To help lift a weak arm, a cuff on the forearm takes 40 N of steady pull towards the elbow, through two 25 mm straps that arrive along its left and right sides. The forearm is 36 mm in radius down to 400 mm from the shoulder, 31.5 mm at 435, 29 mm at 500 and 21 mm at the wrist, 568 mm down. A 1 mm lining with a friction of 0.6 lies between cuff and skin, where steady pressure should stay under 5 kPa. A 50 mm wide tab closes the cuff at the back of the arm. The cuff may occupy 410 to 510 mm from the shoulder, so that the elbow can bend. One helper puts it on by hand; ten are made a year.

The forearm thickens towards the elbow, which is the way the straps pull, so the taper can do part of the holding. I make the cuff's inner radius 30.5 mm. With the lining in, it closes to 29.5 mm, about a fifth less than the 36 mm swell, and can't ride over it.

Friction still has to carry the steady pull on its own. An 80 mm width gives the lining 2π × 29.5 × 350/360 × 80 = 14,400 mm², and 40 / (0.6 × 0.0144) = 4.6 kPa.

The cuff is padded textile, 4 mm thick, cut flat and rolled; it yields to the muscle and can be sewn to lining and closures. It wraps 350°, which leaves a 5 mm gap at the back for the tab to bridge.

The model, in FreeCAD:

```python
"""Forearm cuff. The origin is the cuff's middle, on the arm's axis and 460 from the shoulder; z points to the elbow, and -y to the back of the arm."""

import FreeCAD as App
import Part
from FreeCAD import Vector

CUFF_T, LINING_T, CUFF_WRAP = 4, 1, 350
FOREARM_CUFF_R = 29.5
FOREARM_CUFF_W = 80


def wrap(radius, thickness, width, angle, middle):
    """A band round the z axis, whose middle lies at that angle from x."""
    profile = Part.Face(Part.makePolygon([
        Vector(radius, 0, -width / 2),
        Vector(radius + thickness, 0, -width / 2),
        Vector(radius + thickness, 0, width / 2),
        Vector(radius, 0, width / 2),
        Vector(radius, 0, -width / 2),
    ]))
    band = profile.revolve(Vector(0, 0, 0), Vector(0, 0, 1), angle)
    return band.rotated(Vector(0, 0, 0), Vector(0, 0, 1), middle - angle / 2)


result = wrap(FOREARM_CUFF_R + LINING_T, CUFF_T, FOREARM_CUFF_W, CUFF_WRAP, 90)
Part.show(result)
```
